- A cloth roof on a slow farm machine hangs on two bent tubes. This part holds the front foot of one of them and lets it be taken out.
- Datum: the top of the flat steel arm on which the foot stands; the part is welded there. The arm has a drain hole under the tube.
- Roof tube: 26.9 mm outside, upright, cross-drilled for an M6 bolt 101 mm above the arm.
- The roof's cloth sleeve starts 141 mm above the arm and must not chafe.
- Gusts lift each foot with about 120 N and push it sideways.
- Rain and mud; 80 a year.

A short piece of 33.7 x 2.6 tube is the simplest sleeve: its 28.5 mm bore leaves 0.8 mm all round the roof tube, enough for a coated tube to slide in by hand.

At 131 mm it holds the foot over almost five of its diameters against sideways pushes, and still ends 10 mm below the cloth. One 6.6 mm hole, 101 mm up and through both walls, takes the M6 bolt, which has only the 120 N uplift to hold. The lower end stays open over the arm's drain hole. It is sawn, drilled and welded on; mild steel is ample for these loads.

The model, in build123d:

```python
"""Bow socket."""

from build123d import *

TUBE = 42.4
ARCH_Z = 700
THICK = 8
BOW_SPRING_Z = 880
BOW_FOOT_Z = ARCH_Z + TUBE / 2 + THICK
BOW_SOCKET_D = 33.7
BOW_SOCKET_WALL = 2.6
BOW_BOLT_Z = 830
HEM = 10
X = Vector(1, 0, 0)


def toward(point, way, across=None):
    """The place whose z points that way."""
    return Plane(point, x_dir=across, z_dir=way).location


def round_tube(d, wall, length):
    with BuildPart() as tube:
        with BuildSketch():
            Circle(d / 2)
            Circle(d / 2 - wall, mode=Mode.SUBTRACT)
        extrude(amount=length)
    return tube.part


with BuildPart() as socket:
    add(round_tube(BOW_SOCKET_D, BOW_SOCKET_WALL, BOW_SPRING_Z - 2 * HEM - BOW_FOOT_Z))
    with Locations(toward((0, 0, BOW_BOLT_Z - BOW_FOOT_Z), X)):
        Hole(6.6 / 2)

result = socket.part
```
